Please design the front closure for a miniature gripper. Two greased, nickel-plated steel jaws slide sideways against its inner face. When a long finger tips them, each presses outward with up to 140 N, near the left or right edge and within 6 mm of mid-height.

Take the cylinder axis as datum. The body's front face is 25.4 mm square, reaching 12.9 above the axis and 12.5 below. Four M3 × 8 cap screws, with heads 5.5 across and 3.0 high, enter it at 9.6 mm each way from the axis. They need at least 6 mm of thread in the body. Their heads must not stand out beyond the part.

Customers may fit a #10-32 UNF screw on the axis to limit the piston's travel. Use is indoors and dry, and we need 1,500 a year.

The inner face is a bearing surface, so the cover is 6061-T6, milled from flat bar in two set-ups and hard anodised.

It is 24.8 mm square, which keeps it inside the body's outline. Under the screw heads it is 1.7 mm thick, so an M3 × 8 screw still reaches 6.3 mm into the body. Elsewhere it is 5.2 mm thick. The four corner pockets are therefore 3.5 deep and sink the 3.0 mm heads by 0.5 mm. Their 3 mm corner radius clears the 5.5 mm heads, and they open outward for the cutter.

The remaining thick cross reaches every edge, so it backs the places where the tipped jaws press. With both jaws loaded, the screws carry 2 × 140/4 = 70 N each on average.

The central #10-32 thread uses the full 5.2 mm, about six and a half pitches.

CAD program (build123d, mm):

```python
"""Cover. z runs outward from the face that the jaws slide on."""

from collections import namedtuple
from build123d import *

Thread = namedtuple("Thread", "d pitch drill mouth")
UNF_10 = Thread(4.83, 25.4 / 32, 4.05, 5.0)  # #10-32 UNF
FINE_EDGE = 0.2
COVER_W, COVER_T, FLANGE_T, COVER_R = 24.8, 5.2, 1.7, 0.4
SCREW_OFFSET, CORNER_POCKET_R, SCREW_CLEAR = 9.6, 3.0, 3.2
SCREW_SPOTS = [(a * SCREW_OFFSET, b * SCREW_OFFSET) for a, b in ((1, 1), (-1, 1), (-1, -1), (1, -1))]


def tapped_hole(thread, depth, drilled, angle=90):
    """A countersunk, tapped hole at each current location; the cover's runs right through."""
    CounterSinkHole(thread.d / 2, thread.mouth / 2, depth, angle)
    Hole(thread.drill / 2, drilled)


def cover_face():
    """The cover's outer face, between the four pockets for the screw heads."""
    with BuildSketch() as face:
        Rectangle(COVER_W, COVER_W)
        with Locations(*[(a + a / abs(a) * CORNER_POCKET_R, b + b / abs(b) * CORNER_POCKET_R) for a, b in SCREW_SPOTS]):
            RectangleRounded(4 * CORNER_POCKET_R, 4 * CORNER_POCKET_R, CORNER_POCKET_R, mode=Mode.SUBTRACT)
    return face.sketch


face = cover_face()
with BuildPart() as cover:
    with BuildSketch():
        RectangleRounded(COVER_W, COVER_W, COVER_R)
    extrude(amount=FLANGE_T)
    extrude(face, COVER_T, dir=(0, 0, 1))
    chamfer(cover.edges().group_by(Axis.Z)[0] + cover.edges().group_by(Axis.Z)[-1], FINE_EDGE)
    with Locations(*SCREW_SPOTS):
        Hole(SCREW_CLEAR / 2)
    with Locations((0, 0, COVER_T)):
        tapped_hole(UNF_10, COVER_T, COVER_T)

result = cover.part
```
